A small three-pin socket feeds the brake of a servo motor. It can't sit straight on the motor's flat top, because its solder cups reach 7 mm below its flange and two leads have to bend under them. Design the piece between.

Below is a flat face with a 10 mm lead hole. The grommet in it has a collar 11.4 mm across and 0.7 mm high. Four M2.5 threads lie on a 16 mm square round the hole. Above is the socket's 23 mm square flange, with holes on the same square; its back is 11 mm across. A gasket, 0.85 mm thick when clamped, lies at each end.

Leave at least 7 mm of free lead between collar and cups, and keep the socket's flange within 20 mm of the motor. The joint must keep out oil mist and jets at 90 C. It carries only the clamping force and a hand on the plug. 60,000 a year.

A short square tube does it: leads through the middle, screws through the corners. At 60,000 a year it is die-cast in A380 with all five holes cored. The gaskets take up the unevenness of cast faces, so nothing is machined; it is tumbled and painted.

Height follows from the leads. At 14.5 mm plus two gaskets the socket sits 16.2 mm up. Less 7 mm of cups and 0.7 mm of collar, 8.5 mm of lead stays free.

The middle hole tapers from 15 mm at the foot to 14 mm at the top, and so clears both the collar and the socket's back. The screw holes narrow from 3.8 to 2.9 mm, which leaves at least 1.9 mm of wall to the middle hole. The outside shrinks from 24.5 to 24 mm square with 1 degree of draft and still carries the whole flange.

The part in FreeCAD (millimetres):

```python
"""Brake pedestal."""

import math

import FreeCAD as App
import Part
from FreeCAD import Vector

DRAFT = 1
THREADS = {2: (0.4, 2.4), 2.5: (0.45, 2.9), 3: (0.5, 3.4), 4: (0.7, 4.5), 5: (0.8, 5.5), 6: (1, 6.6)}  # pitch, clearance hole
SMALL_PEDESTAL, SMALL_PEDESTAL_HIGH, SMALL_PEDESTAL_ROOM = 24, 14.5, 14
SMALL_PITCH = 16


def corners(pitch):
    return [(x * pitch / 2, y * pitch / 2) for x, y in ((1, 1), (-1, 1), (-1, -1), (1, -1))]


def rounded_square(size, radius, z):
    arcs = [
        Part.makeCircle(radius, Vector(x, y, z), Vector(0, 0, 1), 90 * i, 90 * (i + 1))
        for i, (x, y) in enumerate(corners(size - 2 * radius))
    ]
    edges = []
    for i, arc in enumerate(arcs):
        following = arcs[(i + 1) % 4]
        edges += [arc, Part.makeLine(arc.Vertexes[-1].Point, following.Vertexes[0].Point)]
    return Part.Wire(edges)


inset = SMALL_PEDESTAL_HIGH * math.tan(math.radians(DRAFT))
pedestal = Part.makeLoft([
    rounded_square(SMALL_PEDESTAL + 0.5, 3, 0),
    rounded_square(SMALL_PEDESTAL + 0.5 - 2 * inset, 3 - inset, SMALL_PEDESTAL_HIGH),
], True, True)

holes = [Part.makeCone(SMALL_PEDESTAL_ROOM / 2 + 0.5, SMALL_PEDESTAL_ROOM / 2, SMALL_PEDESTAL_HIGH)]
for x, y in corners(SMALL_PITCH):
    holes.append(Part.makeCone(1.9, THREADS[2.5][1] / 2, SMALL_PEDESTAL_HIGH, Vector(x, y, 0)))

result = pedestal.cut(holes)
Part.show(result)
```
